A robot arm's round turret, 300 mm in diameter, comes up through a 312 mm hole in a vehicle's flat steel deck. Chips and coolant fall through the ring-shaped gap onto the electrics below. Close it.

Hole and turret share one vertical axis. The turret's side is straight and painted where it passes the deck, and it swings ±170° at up to 175°/s. The deck's top is clear for 40 mm round the hole and 10 mm upward.

The arm is already in place when your part goes on, and it must be replaceable without lifting the arm. The closure may consist of two like pieces, which makes 80 a year. It carries no load; expect drips and swarf, not standing liquid.

A closed ring could not go on over the arm, so each piece is half a ring and the two meet round the turret. Both are the same, and both are pushed in from the side.

The material is 3 mm NBR sheet: it resists coolant, and it gives way where the casting is not quite round. Laser cutting suits 80 a year and needs no mould.

The inner edge is cut to 300 mm, the turret's own diameter. It wipes the paint without being forced against it, which matters at a rubbing speed of 0.15 m × 3.05 rad/s = 0.46 m/s. The outer edge is 340 mm, so 14 mm lie on the deck for glue and 6 mm bridge the gap.

This is a wiper, not a pressure seal. It turns away drips and chips, which is all that is asked, and a worn half can be peeled off and replaced.

CAD program (build123d, mm):

```python
"""Deck collar."""

from functools import cache
from build123d import *

COLLAR_D = 340
TURRET_D = 300


@cache
def make_deck_collar():  # one of two halves; its lip wipes the turret
    with BuildPart() as collar:
        with BuildSketch():
            Circle(COLLAR_D / 2)
            Circle(TURRET_D / 2, mode=Mode.SUBTRACT)
            Rectangle(2 * COLLAR_D, COLLAR_D, align=(Align.CENTER, Align.MIN), mode=Mode.SUBTRACT)
        extrude(amount=3)
    return collar.part


result = make_deck_collar()
```
